- Upper body of a palm-sized toy robot; carries head, tray and arms.
- Datum: neck axis at the paper; x rear, z up, mm.
- Chassis: seam at z 11, x −26.2 to 42.4, y ±20.3; its 0.8 lip stands 0.65 to 1.22 inside the edge. 2 x 6 screws rise at (−27.3, ±12.5) through a lug topped at z 14.2, and at (35.6, ±14.4) through seats topped at 7.4.
- Arm barrels on the front screws: bore 4.6, diameter 9.4, ends flat over the inner 6.8, z 14.2 to 18.5, turning stiffly; a finger reaches 6.3 behind the axis.
- Collar: rests at z 39.3, bib edge from (x −17.6, z 25.2) to (4.5, 38.3); 4 mm bosses end at (2, ±5.5, 34.8).
- Tray: floor at z 30.7; 4 mm bosses end at (27, ±4.3, 25.5).
- Pod keys: 1.6 webs at x −11.4 and 31.8, tops at z 18.4 and 15.4, grooves y 18.65 to 20.3.
- A 7.8 x 2.6 plug passes at x −3.75.
- Loads: 264 N mm per shoulder, 850 N mm at the neck, 45 N down.
- Indoors; 200,000 a year.

Five neighbours hang on this shell, and 200,000 a year suit one ABS moulding, open at the seam, with 1.2 mm walls.

- **Shoulders:** 264 N mm over the 6.8 mm flat of the barrel's ends pries at the upper lug with about 39 N. The lug is therefore solid, 3 mm thick, and a 1.1 mm rib ties it to the bell. Its post is 4.3 mm across near its lower end and ends 0.3 mm above the lower lug, so the screw squeezes the barrel and gives the friction.
- **Neck:** two 1.3 mm beams cross under the top and carry the collar's wells. The well floors are 1.4 mm, which leaves a 6 mm screw 4.6 mm of thread.
- **Pods:** lands on the side walls fill the keys' grooves, and slots open at the seam drop over the webs.
- **Plug:** a slot about 3.9 x 9 mm lets it through.

Posts, wells and slots all run along z, so the mould needs no slides. The core carries the notches for the arms.

The model, in CadQuery:

```python
"""Torso."""

import cadquery as cq
from math import cos, radians, sin, tan

WALL = 1.3
TORSO_WALL = 1.2
RIB = 1.1
DRAFT, RIB_DRAFT = 1, 0.7
PLAY = 0.15
LIP = 0.8
LIP_IN = 0.65
PILOT, CLEAR, WELL, BOSS = 1.6, 2.3, 4.3, 4.1
SQUEEZE = 0.3  # a post that ends short by this lets its screw squeeze the joint round it
WELL_FLOOR = 1.4
NECK_LOW = 39.3
BELL = [(9, -23.2, 19, 19.4), (17, -21.2, 18.8, 19.2), (24, -18.7, 18.2, 18.8), (30, -16.2, 17, 17.5), (35.5, -13.6, 15.2, 15.1), (41, -10.7, 12.6, 11.7)]  # z, front, back, half width
BELL_X, BELL_FULL = 1, (2, 2.8)
BIB = [(-26, 17), (-17.6, 25.2), (-10, 31.1), (0, 36.4), (4.5, 38.3)]  # the bib's edge from the side
BIB_SUNK, BIB_BEVEL = 0.45, 1.7  # the bib lies under the torso's skin, which is bevelled toward it
COLLAR_SCREW_X, COLLAR_SCREW_Y, COLLAR_SEAT, BEAM_X, BEAM_Z = 2, 5.5, 34.8, 2.9, 31.4
WIRE_SLOT_X, WIRE_SLOT_HALF = (-5.8, -1.7), 4.6
SEAM_Z, LEDGE_Z, SKIRT_Z, SKIRT_EDGE = 11, 13, 18.6, 16.3
HULL = [(1.8, -21.6, 18.2, 38), (3.4, -23.4, 19.6, 40.2), (6.5, -25.1, 20.1, 41.5), (SEAM_Z, -26.2, 20.3, 42.4)]  # z, nose, half width, tail
NOSE_BOW, NOSE_R, TAIL_BOW, TAIL_R = 6, 9, 2.2, 4
DECK = [(16, 39.2, 14.8), (27.4, 36.7, 13.3), (30.7, 34.6, 11)]  # z, back, half width
TRAY_Z = DECK[-1][0]
TRAY_SCREW_X, TRAY_SCREW_Y, TRAY_SEAT = 27, 4.3, TRAY_Z - 5.2
TAIL_SCREW_X, TAIL_SCREW_Y, TAIL_SEAT = 35.6, 14.4, 6
SHOULDER_X = -27.3
SHOULDER_Y = 12.5
ARM_Z = 16.35
BARREL_H = 4.3
POST_D = 4.4
LUG_R, LUG_TOP, LUG_ROOT = 5, 21.4, -20.6
LUG_RIB_END = -12
LUG_LOW, LUG_HIGH = ARM_Z - BARREL_H / 2, ARM_Z + BARREL_H / 2
POD_FRONT = (-11.4, 13.4)
POD_BACK = (31.8, 12.4)
KEYS = [(*POD_FRONT, 10), (*POD_BACK, 6)]  # x, z and height of the pod's two I-shaped keys, whose grooves grip the body's wall
KEY_W = 5.6
KEY_WEB = 1.6
KEY_IN = 18.65
KEY_OUT = HULL[-1][2]
UP = (0, 0, 1)
DOWN = (0, 0, -1)
SIDES = (-1, 1)


def peg(at, way, d, length, draft=0.0):
    """A round peg, boss or hole that is d across at its start and narrows by the draft."""
    at, way = cq.Vector(*at), cq.Vector(*way)
    if draft:
        solid = cq.Solid.makeCone(d / 2, d / 2 - length * tan(radians(draft)), length, at, way)
    else:
        solid = cq.Solid.makeCylinder(d / 2, length, at, way)
    return cq.Workplane(obj=solid)


def pilot(at, depth):
    """The hole for a thread-forming screw, with its lead-in."""
    return peg(at, UP, PILOT + 0.05, depth, RIB_DRAFT).union(peg(at, UP, PILOT + 0.5, 0.4, 40))


def slab(xs, ys, zs, along=UP, draft=0.0):
    """A box between the given limits that narrows by the draft toward along."""
    (x0, x1), (y0, y1), (z0, z1) = sorted(xs), sorted(ys), sorted(zs)
    start = z0 if along == UP else z1
    base = cq.Workplane("XY", origin=((x0 + x1) / 2, (y0 + y1) / 2, start)).rect(x1 - x0, y1 - y0)
    if not draft:
        return base.extrude(z1 - z0)
    less = 2 * (z1 - z0) * tan(radians(draft))
    return base.workplane(offset=along[2] * (z1 - z0)).rect(x1 - x0 - less, y1 - y0 - less).loft(ruled=True)


def prism(outline, length, draft=0.0):
    """A flat outline drawn upward, narrowing by the draft."""
    if not draft:
        return cq.Workplane(obj=cq.Solid.extrudeLinear(outline, [], cq.Vector(0, 0, length)))
    end = outline.offset2D(-length * tan(radians(draft)), "intersection")[0].translate(cq.Vector(0, 0, length))
    return cq.Workplane(obj=cq.Solid.makeLoft([outline, end], True))


def squircle(angle, full):
    c, s = cos(radians(angle)), sin(radians(angle))
    r = (abs(c) ** full + abs(s) ** full) ** (-1 / full)
    return r * c, r * s


def bell(inset=0.0):
    rows = []
    for z, front, back, half in BELL:
        points = []
        for angle in range(0, 360, 15):
            u, v = squircle(angle, BELL_FULL[not 90 < angle < 270])
            points.append(cq.Vector(BELL_X + u * ((back - BELL_X if u > 0 else BELL_X - front) - inset), v * (half - inset), z))
        edge = cq.Edge.makeSpline(points, periodic=True, parameters=list(range(len(points) + 1)))
        rows.append(cq.Wire.assembleEdges([edge]))
    return cq.Workplane(obj=cq.Solid.makeLoft(rows))


def over_bib(drop=0.0):
    """All that lies over the bib's edge."""
    edge = [(x + 0.45 * drop, z - drop) for x, z in BIB]
    return (
        cq.Workplane("XZ")
        .spline(edge)
        .lineTo(edge[-1][0] + 0.2, NECK_LOW - drop)
        .lineTo(50, NECK_LOW - drop)
        .lineTo(50, 70)
        .lineTo(-50, 70)
        .lineTo(-50, edge[0][1])
        .close()
        .extrude(45, both=True)
    )


def hull_outline(z, inset=0.0):
    """The body in plan: a bowed nose and tail between straight sides."""
    nose, half, tail = HULL[-1][1] + inset, HULL[-1][2] - inset, HULL[-1][3] - inset
    plan = (
        cq.Workplane("XY", origin=(0, 0, z))
        .moveTo(nose + NOSE_BOW, half)
        .threePointArc((nose, 0), (nose + NOSE_BOW, -half))
        .lineTo(tail - TAIL_BOW, -half)
        .threePointArc((tail, 0), (tail - TAIL_BOW, half))
        .close()
        .val()
    )
    plan = plan.fillet2D(NOSE_R - inset, [v for v in plan.Vertices() if v.X < 0])
    return plan.fillet2D(TAIL_R - inset, [v for v in plan.Vertices() if v.X > 0])


def skirt(inset, low):
    """The torso's lower wall: shoulders in front, a chamfered ledge behind."""
    edge, top = SKIRT_EDGE - 0.4 * inset, SKIRT_Z - inset
    wall = prism(hull_outline(low, inset), LUG_TOP - inset - low, 1.5).faces(">Z").edges().fillet(1.6 - inset)
    ledge = cq.Solid.makeLoft([hull_outline(edge - 0.6, inset - 0.5), hull_outline(top, inset + 2.2 - 0.4 * inset)], True)
    wall = wall.cut(slab((-4 - inset, 50), (-25, 25), (edge - 0.6, 25)).cut(cq.Workplane(obj=ledge)))
    return wall.cut(slab((-40, -10), (LUG_R - SHOULDER_Y - inset + 0.2, SHOULDER_Y - LUG_R + inset - 0.2), (low - 1, 25), UP, -DRAFT))


def deck(inset):
    rows = []
    for (z, back, half), lower, closer in zip(DECK, (0, 0.3, 1), (1, 1, 0.4)):
        length, width = back - inset * closer - 8, 2 * (half - inset * closer)
        row = cq.Workplane("XY", origin=(8, 0, z - inset * lower)).rect(length, width, centered=(False, True)).val()
        rows.append(row.fillet2D(1.2 if inset else 2, row.Vertices()))
    return cq.Workplane(obj=cq.Solid.makeLoft(rows, True))


def lug(side, z, radius, root):
    """A shoulder lug in plan, round in front."""
    y = side * SHOULDER_Y
    return (
        cq.Workplane("XY", origin=(0, 0, z))
        .moveTo(SHOULDER_X, y + radius)
        .threePointArc((SHOULDER_X - radius, y), (SHOULDER_X, y - radius))
        .lineTo(root, y - radius)
        .lineTo(root, y + radius)
        .close()
        .val()
    )


def arm_notch(side):
    return slab((-35, LUG_ROOT + 0.2), (side * (SHOULDER_Y - LUG_R - 0.35), side * 22), (SEAM_Z - 1, LUG_HIGH), UP, DRAFT)


def key_slot(side, x, z, height):
    """The slot, up from the seam, that takes the web of a pod's key."""
    end = z + height / 2 + 0.03
    return slab((x - KEY_WEB / 2 - PLAY, x + KEY_WEB / 2 + PLAY), (side * (KEY_IN - 0.6), side * (KEY_OUT + 0.6)), (end, SEAM_Z - LIP - 0.2), DOWN, -DRAFT)


def key_pad(side, x, inside, end, draft):
    """A land on the body's wall that fills the grooves of a pod's key."""
    return slab((x - KEY_W / 2 - 0.5, x + KEY_W / 2 + 0.5), (side * inside, side * KEY_OUT), (SEAM_Z, end), UP, draft)


def torso_seats():
    """The floors of the wells in which the collar's and the tray's bosses stand."""
    return [(x, s * y, z) for x, y, z in ((COLLAR_SCREW_X, COLLAR_SCREW_Y, COLLAR_SEAT), (TRAY_SCREW_X, TRAY_SCREW_Y, TRAY_SEAT)) for s in SIDES]


def wire_slot():
    """Lies in line with the neck's bore, so that the harness plug drops straight through both."""
    return slab(WIRE_SLOT_X, (-WIRE_SLOT_HALF, WIRE_SLOT_HALF), (BEAM_Z - 2, NECK_LOW), UP, DRAFT)


room = bell(TORSO_WALL).cut(over_bib(TORSO_WALL + 0.1))
room = room.union(skirt(TORSO_WALL, SEAM_Z - 1)).union(deck(TORSO_WALL))
for s in SIDES:
    for x, z, height in KEYS:
        room = room.cut(key_pad(s, x, KEY_IN + 0.1, LUG_TOP, -0.5))
room = room.union(prism(hull_outline(SEAM_Z - 0.5, LIP_IN - 0.1), LIP + 0.6))
for x, y, z in torso_seats():
    room = room.cut(peg((x, y, z - WELL_FLOOR), UP, WELL + 2.2, 7, -DRAFT))
for s in SIDES:
    beam = COLLAR_SCREW_X + s * BEAM_X
    room = room.cut(slab((beam - 0.65, beam + 0.65), (-20, 20), (NECK_LOW, BEAM_Z), DOWN, RIB_DRAFT))  # two beams carry the collar's wells
    room = room.cut(slab((-30, LUG_ROOT + 1.5), (s * (SHOULDER_Y - LUG_R), s * 25), (LUG_HIGH, SEAM_Z - 1), DOWN, RIB_DRAFT))  # shuts the body behind the arms
    room = room.cut(slab((LUG_ROOT, LUG_RIB_END), (s * SHOULDER_Y - RIB / 2, s * SHOULDER_Y + RIB / 2), (LUG_TOP + 4, LUG_HIGH + 0.1), DOWN, RIB_DRAFT))  # ties each lug to the bell

torso = bell().cut(over_bib())
rim = torso.edges().filter(lambda e: e.Center().x < 0 and e.Center().z > LUG_TOP)
first, second = rim.val().ancestors(torso.val(), "Face").Faces()
# the bevel's long side lies on the skin, the larger of the two faces
torso = rim.chamfer(*((BIB_BEVEL, BIB_SUNK) if first.Area() > second.Area() else (BIB_SUNK, BIB_BEVEL)))
torso = torso.union(skirt(0, SEAM_Z).intersect(slab((LUG_ROOT, 50), (-25, 25), (0, 30)))).union(deck(0))
torso = torso.union(prism(hull_outline(SEAM_Z, 0.1), LEDGE_Z - SEAM_Z, 8).intersect(slab((-30, -15), (-9, 9), (0, 30))))
torso = torso.cut(slab((-50, 50), (-50, 50), (0, SEAM_Z)))
for s in SIDES:
    torso = torso.union(prism(lug(s, LUG_HIGH, LUG_R, -14), LUG_TOP - LUG_HIGH + 0.1, 1.5).faces(">Z").edges().fillet(0.7))
torso = torso.cut(room.cut(slab((-30, LUG_ROOT + 2), (-25, 25), (LUG_HIGH, 50))))

under_deck = deck(WALL / 2).union(slab((0, 50), (-25, 25), (0, SKIRT_Z - 0.9)))
for s in SIDES:
    tail_boss = peg((TAIL_SCREW_X, s * TAIL_SCREW_Y, TAIL_SEAT + WELL_FLOOR), UP, BOSS, TRAY_Z, -RIB_DRAFT)
    torso = torso.union(tail_boss.intersect(under_deck))
for s in SIDES:
    torso = torso.cut(arm_notch(s))
for s in SIDES:
    for x, z, height in KEYS:
        torso = torso.union(key_pad(s, x, KEY_OUT - 0.5, z + height / 2 + 0.2, 0.5))
        torso = torso.cut(key_slot(s, x, z, height))
for s in SIDES:
    x, y, z = foot = (SHOULDER_X, s * SHOULDER_Y, LUG_LOW + SQUEEZE)
    pivot = peg(foot, UP, POST_D - 0.7, 0.3, -45).union(peg((x, y, z + 0.3), UP, POST_D - 0.1, BARREL_H, -DRAFT))
    torso = torso.union(pivot)  # the shoulder's pivot
    torso = torso.cut(pilot(foot, LUG_TOP - WALL - z))
    foot = (TAIL_SCREW_X, s * TAIL_SCREW_Y, TAIL_SEAT + WELL_FLOOR)
    torso = torso.cut(pilot(foot, SKIRT_Z - WALL - foot[2]))
for at in torso_seats():
    torso = torso.cut(peg(at, UP, WELL, 7, -DRAFT)).cut(peg(at, DOWN, CLEAR, 2))
torso = torso.cut(wire_slot())

result = torso
```
